- **Purpose:** stops the two legs of a walking frame's side from spreading under the user's weight.
- **Legs:** 25.4 mm aluminium tubes with 1.2 mm walls, leaning towards each other 5.5° each. Their soles, the datum, are 424 mm apart.
- **Fixing points:** a 5.2 mm hole through each leg, 334 mm up it, drilled in the plane of the two legs.
- **Room along the legs:** sliding lower tubes come up to 288 mm. On the front leg a hinge stop begins at 471 mm.
- **Load:** each foot pushes outwards with 36 N, up to 509 mm below the holes. With the leg's top end, 457 mm above the hole, taken as a hinge, that makes 76 N at each hole.
- **Caution:** the legs' thin walls must not be dented.
- **Surroundings:** wet rooms; it is also knocked and scraped.
- **How many:** 200,000 a year.

A round tube held along a round leg touches it only along a line, and a tight rivet would dent both. So each end is pressed shut into a double-walled saddle, 2 mm thick, that lies round the leg. The tube's girth is kept, and with it all 63 mm² of metal.

The part is an inverted U in 21 × 1 mm S235 tube, bent twice at 58 mm radius. Its crossbar is 405 mm up, 71 mm above the rivets, so 76 N bends it with 5.4 N·m. Over 300 mm³ that is 18 MPa. The rivet's tail still bears on the leg's bare far wall, so one that clamps hard could dent it, and adds bending in the saddle. A test must settle both.

The ends stop at 305 mm, 17 mm above the sliding tubes. That leaves 29 mm of saddle below each rivet. Mild steel takes the tight folds, where hard aluminium would crack, but it costs mass. Bending, pressing, drilling and powder coating are all done before fitting.

CAD program (CadQuery, mm):

```python
"""Brace. Each end is pressed shut into a double-walled saddle, which opens out to the round tube where the bend leaves the leg."""

from math import acos, cos, degrees, radians, sin, tan
import cadquery as cq

TUBE_D = 25.4
RAKE = 5.5
FOOT_SPAN = 424
BRACE_D, BRACE_BEND, BRACE_Z, BRACE_END_Z, BRACE_RIVET_Z, BRACE_CORNER = 21, 58, 405, 305, 334, 5
BRACE_WALL = 1
RIVET_HOLE = 5.2
BRACE_GRIP = TUBE_D + 2 * BRACE_WALL
BRACE_INSET = BRACE_GRIP - TUBE_D / 2 - BRACE_D / 2

LEGS = (
    cq.Location(),
    cq.Location((0, 0, 0), (0, -RAKE, 0))
    * cq.Location((FOOT_SPAN, 0, 0), (0, -RAKE, 0))
    * cq.Location((0, 0, 0), (0, 0, 180)),
)  # front, rear: z up the leg, x toward the other


def pressed_section(place, thick, inset=0):
    """The brace's tube pressed in round a leg to that thickness, its girth kept: two folds, the back, and the crown at the origin."""
    radius, fold_r, centre = (TUBE_D + thick) / 2, max(thick / 2 - inset, 0.05), -thick - TUBE_D / 2
    half = 45 * (BRACE_D - thick) / radius
    angles = (0, 90, 180) if half > 1 else (20, 90, 160)  # the round tube has four arcs too
    near = [
        (
            centre + radius * cos(radians(half)) + fold_r * cos(radians(half + a)),
            radius * sin(radians(half)) + fold_r * sin(radians(half + a)),
        )
        for a in angles
    ]
    far = [(x, -y) for x, y in near]
    return (
        cq.Workplane(cq.Plane(place))
        .moveTo(*near[0])
        .threePointArc(near[1], near[2])
        .threePointArc((centre + radius - fold_r, 0), far[2])
        .threePointArc(far[1], far[0])
        .threePointArc((centre + radius + fold_r, 0), near[0])
        .wire()
    )


crown, bend_z = BRACE_BEND - BRACE_D / 2, BRACE_Z - BRACE_BEND * tan(radians(45 - RAKE / 2))
back = crown + 2 * BRACE_WALL
run_out = acos(back / (crown + BRACE_D))
stations = [
    (
        cq.Location((BRACE_INSET + BRACE_BEND, 0, bend_z), (0, degrees(a), 0)) * cq.Location((-crown, 0, 0)),
        back / cos(a) - crown,
    )
    for a in [run_out * i / 6 for i in range(7)]
]


def bend_point(leg, a):
    """Point of the centre line, in XZ, at that angle round the bend from the leg."""
    x = BRACE_INSET + BRACE_BEND * (1 - cos(a))
    z = bend_z + BRACE_BEND * sin(a)
    point = (leg * cq.Location((x, 0, z))).toTuple()[0]
    return point[0], point[2]


rounded = (
    cq.Workplane("XY")
    .box(BRACE_D, 2 * BRACE_D, BRACE_Z, centered=(False, True, False))
    .edges("|Y")
    .fillet(BRACE_CORNER)
    .translate((BRACE_INSET, 0, BRACE_END_Z))
)
outside, inside = (
    cq.Solid.makeLoft([pressed_section(place, thick, inset).val() for place, thick in stations])
    for inset in (0, BRACE_WALL)
)
rivet_hole = cq.Workplane("YZ", origin=(0, 0, BRACE_RIVET_Z)).circle(RIVET_HOLE / 2).extrude(TUBE_D)
saddle = (
    pressed_section(stations[0][0], 2 * BRACE_WALL)
    .extrude(BRACE_END_Z - bend_z)
    .intersect(rounded)
    .union(cq.Workplane(obj=outside))
    .cut(cq.Workplane(obj=inside))
    .cut(rivet_hole)
)

front, rear = LEGS
bend_end = radians(90 - RAKE)
bend_mid = (run_out + bend_end) / 2
run = (
    cq.Workplane("XZ")
    .moveTo(*bend_point(front, run_out))
    .threePointArc(bend_point(front, bend_mid), bend_point(front, bend_end))
    .lineTo(*bend_point(rear, bend_end))
    .threePointArc(bend_point(rear, bend_mid), bend_point(rear, run_out))
    .wire()
)
brace = (
    cq.Workplane(cq.Plane(stations[-1][0]))
    .center(-BRACE_D / 2, 0)
    .circle(BRACE_D / 2)
    .circle(BRACE_D / 2 - BRACE_WALL)
    .sweep(run)
)
for leg in LEGS:
    brace = brace.union(cq.Workplane(obj=saddle.val().moved(leg)))

result = brace
```
